In a drone's parachute release, a steel arm 8 mm thick with a 13 mm bore swings through 60 degrees after every landing. We need the pivot it turns on, 40 a year. The pivot stands on a flat tray and is clamped there by an M8 screw under a 16 mm washer. The arm's underside has to run 3 mm above the tray. The canopy's opening shock of 12.5 kN goes through the arm's tip into other pieces, so the arm must be free to shift 0.5 mm sideways in any direction and 1 mm along the screw. The driving link pulls with up to 1.5 kN. Damp reaches it.

The screw must be tight while the arm stays loose, so the pivot is a sleeve that takes the clamping itself. Its 12 mm barrel in the 13 mm bore gives the 0.5 mm of float each way. The barrel is 9 mm long for an 8 mm arm, which leaves the 1 mm of end play, and the washer overlaps the bore and keeps the arm on.

A 20 mm flange, 3 mm thick, sets the arm's height and spreads the clamping force on the tray. The bore is 8.2 mm for the screw. The link's pull presses with only 1,500/(12 × 8) = 16 MPa.

It is turned in one chucking from 17-4PH stainless bar, bought already aged to a yield of at least 700 MPa, so no heat treatment follows. The clamping asks for that strength. A fully tightened M8 screw of grade 8.8 pulls with about 17 kN, which puts 17,000/60 = 280 MPa on the barrel's section. Annealed 304 yields at about 200 MPa, so a barrel of it would be squeezed shorter and the screw would slacken. Stainless needs no coating, so nothing wears off where the arm rubs. All edges are broken by 0.3 mm.

The part in build123d (millimetres):

```python
"""Lock sleeve, of 17-4PH stainless aged to a yield of at least 700 MPa."""

from build123d import *

ARM_T = 8
LOCK_ARM_AT = 3
LOCK_FLOAT = 1


def turned(*profile):
    with BuildPart() as part:
        with BuildSketch(Plane.XZ):
            Polygon(*profile, align=None)
        revolve(axis=Axis.Z)
    return part.part


steps = [(20, LOCK_ARM_AT), (12, ARM_T + LOCK_FLOAT)]
bores = [(8.2, LOCK_ARM_AT + ARM_T + LOCK_FLOAT)]
lead = 0.3

def side(rows):
    z, points = 0, []
    for d, length in rows:
        ramp = bool(points) and abs(d / 2 - points[-1].X) < 0.1  # from a seat down to its lead
        points += [Vector(d / 2, z + ramp), Vector(d / 2, z + length)]
        z += length
    return points
corners = side(steps) + side(bores or [(0, sum(length for _, length in steps))])[::-1]
profile = []
for a, b, c in zip(corners[-1:] + corners, corners, corners[1:] + corners[:1]):
    cut = min(lead, (b - a).length / 3, (c - b).length / 3)
    outer = (b - a).normalized().cross((c - b).normalized()).Z > 0.5 and b.X > 0
    profile += [b + (a - b).normalized() * cut, b + (c - b).normalized() * cut] if outer else [b]

result = turned(*((p.X, p.Y) for p in profile))
```
